When a hand-held instrument is set in its charging stand, a spring pin touches a metal contact on each side of the handle and passes 0.2 A at 5 V. The contact is caught in the seam between two plastic half shells, which together form a 3.1 mm round hole through a 2 mm wall; outside, the pin needs a flat at least 3 mm across, and inside, a thin lead is soldered on. It is wiped with ethanol and touched by hands, and two per instrument make 6,000 a year.

The contact must conduct, solder well and stay bright, so it is turned from free-cutting brass and gilt.

The closing shells hold it without a fastener: a 3 mm neck, 2.3 mm long, lies in the hole between two 4.5 mm collars that cannot pass through. The neck is 0.3 mm longer than the wall is thick, so the shells can close on it without pinching.

The outer collar is 1.5 mm high. Its edge has a 0.4 mm chamfer, which leaves a 3.7 mm flat for the pin. The inner collar is 1 mm thick and carries a tail 1.5 mm across and 2.2 mm long for the lead. All steps share one axis, so the piece is finished in one chucking from 5 mm bar.

The part in OpenSCAD (millimetres):

```openscad
// Charging contact.

$fn = 96;

CONTACT_D = 4.5;
CONTACT_NECK = 3;
CONTACT_TAIL = 1.5;
CONTACT_Z_STEPS = [1.5, 0, -2.3, -3.3, -5.5];  // head, neck, flange and tail
CONTACT_CHAMFER = 0.4;

module contact() {
    z = CONTACT_Z_STEPS;
    rotate_extrude()
        polygon([
            [0, z[0]],
            [0, z[4]],
            [CONTACT_TAIL / 2, z[4]],
            [CONTACT_TAIL / 2, z[3]],
            [CONTACT_D / 2, z[3]],
            [CONTACT_D / 2, z[2]],
            [CONTACT_NECK / 2, z[2]],
            [CONTACT_NECK / 2, z[1]],
            [CONTACT_D / 2, z[1]],
            [CONTACT_D / 2, z[0] - CONTACT_CHAMFER],
            [CONTACT_D / 2 - CONTACT_CHAMFER, z[0]]
        ]);
}

contact();
```
